Where a drone's outer wing meets its centre section, a rib on each side of the joint ties the tubes together inside the foam. One shape should serve all four places in the aircraft: 12,000 a year.

Sizes in mm, from the axis of the front sleeve, aft and up:

- Front sleeve 11 in diameter at (0, 0); rear sleeve 13 at (75, 0).
- A tongue 20 wide and 3 thick, centred at (23, -1.5), slides through.
- A spar 6 square passes at (93, 0.24), slanting 13° in plan.
- An aerial lead 1.1 thick passes at (39.5, -2).
- A servo lead's channel begins at 109 aft; the rib must stay clear of it.
- Worst load, in a 3 g pull-up: 63 N up on the rear sleeve and 28 N down on the front one.
- It is glued into foam on both sides and stays dry.

A flat piece with accurate holes is laser work, and 3 mm birch plywood glues well to foam and carbon. At 63 N the rear sleeve presses on 13 x 3 mm with 1.6 MPa, which plywood carries easily.

The rib is 113 mm long and 19 mm high. That leaves 2.9 mm above and below the rear hole, and its aft end, at 101 mm, stays 8 mm short of the servo lead. The sleeve holes are 0.2 mm over size, for glue. The tongue's slot has 0.6 mm of play, because the tongue must slide in two of the four places. The spar's slot is 7.3 mm wide, since a 6 mm bar at 13° through 3 mm of wood needs 6.9 mm.

A 4 mm hole passes the aerial lead, and an 18 x 10 mm slot lies between the tongue and the rear sleeve.

The model, in FreeCAD:

```python
"""Rib. Ties the sleeves, the tongue and the spar together. x is aft from the aircraft's nose, so the front sleeve's axis is at x = 405; y is up from the sleeves' axes."""

import FreeCAD as App
import Part
from FreeCAD import Vector

GLUE = 0.1
FRONT_Y = 405
FRONT_D = 10
REAR_Y = 480
REAR_D = 12
SLEEVE_WALL = 0.5
SPAR = 6
SPAR_ROOT = (382, 497)
SPAR_TIP = (830, 603)
PLY = 3
TAB_PLAY = 0.4
SLIDE_PLAY = 0.6
RIB_FRONT = 393
RIB_BACK = 506
RIB_HEIGHT = 19
PANEL_RIB_X = 385
TONGUE_Y = 428
TONGUE_WIDTH = 20
COAX_Y = 444.5
TUBES = [(FRONT_Y, FRONT_D), (REAR_Y, REAR_D)]


def block(x, y, length, width):
    """A box as thick as the ply, centred on (x, y)."""
    return Part.makeBox(length, width, PLY, Vector(x - length / 2, y - width / 2, 0))


def slot(x, y, length, width):
    """A round-ended slot as thick as the ply, centred on (x, y)."""
    r = width / 2
    x0, x1 = x - length / 2 + r, x + length / 2 - r
    wire = Part.Wire([
        Part.LineSegment(Vector(x0, y - r, 0), Vector(x1, y - r, 0)).toShape(),
        Part.Arc(Vector(x1, y - r, 0), Vector(x1 + r, y, 0), Vector(x1, y + r, 0)).toShape(),
        Part.LineSegment(Vector(x1, y + r, 0), Vector(x0, y + r, 0)).toShape(),
        Part.Arc(Vector(x0, y + r, 0), Vector(x0 - r, y, 0), Vector(x0, y - r, 0)).toShape(),
    ])
    return Part.Face(wire).extrude(Vector(0, 0, PLY))


SPAR_WAY = Vector(*SPAR_TIP) - Vector(*SPAR_ROOT)


def bed_d(d):
    return d + 2 * (SLEEVE_WALL + GLUE)


spar_y = SPAR_ROOT[1] + (PANEL_RIB_X + PLY / 2 - SPAR_ROOT[0]) * SPAR_WAY.y / SPAR_WAY.x

rib = block((RIB_FRONT + RIB_BACK) / 2, 0, RIB_BACK - RIB_FRONT, RIB_HEIGHT)
rib = rib.makeFillet(2, [e for e in rib.Edges if e.BoundBox.ZLength > PLY / 2])

holes = [Part.makeCylinder(bed_d(d) / 2, PLY, Vector(y, 0, 0)) for y, d in TUBES]
holes.append(Part.makeCylinder(2, PLY, Vector(COAX_Y, -2, 0)))
holes.append(slot(460, 0, 18, 10))
holes.append(block(TONGUE_Y, -PLY / 2, TONGUE_WIDTH + SLIDE_PLAY, PLY + SLIDE_PLAY))
holes.append(block(spar_y, 0.25, SPAR + 1.3, SPAR + TAB_PLAY))
for hole in holes:
    rib = rib.cut(hole)

result = rib
Part.show(result)
```
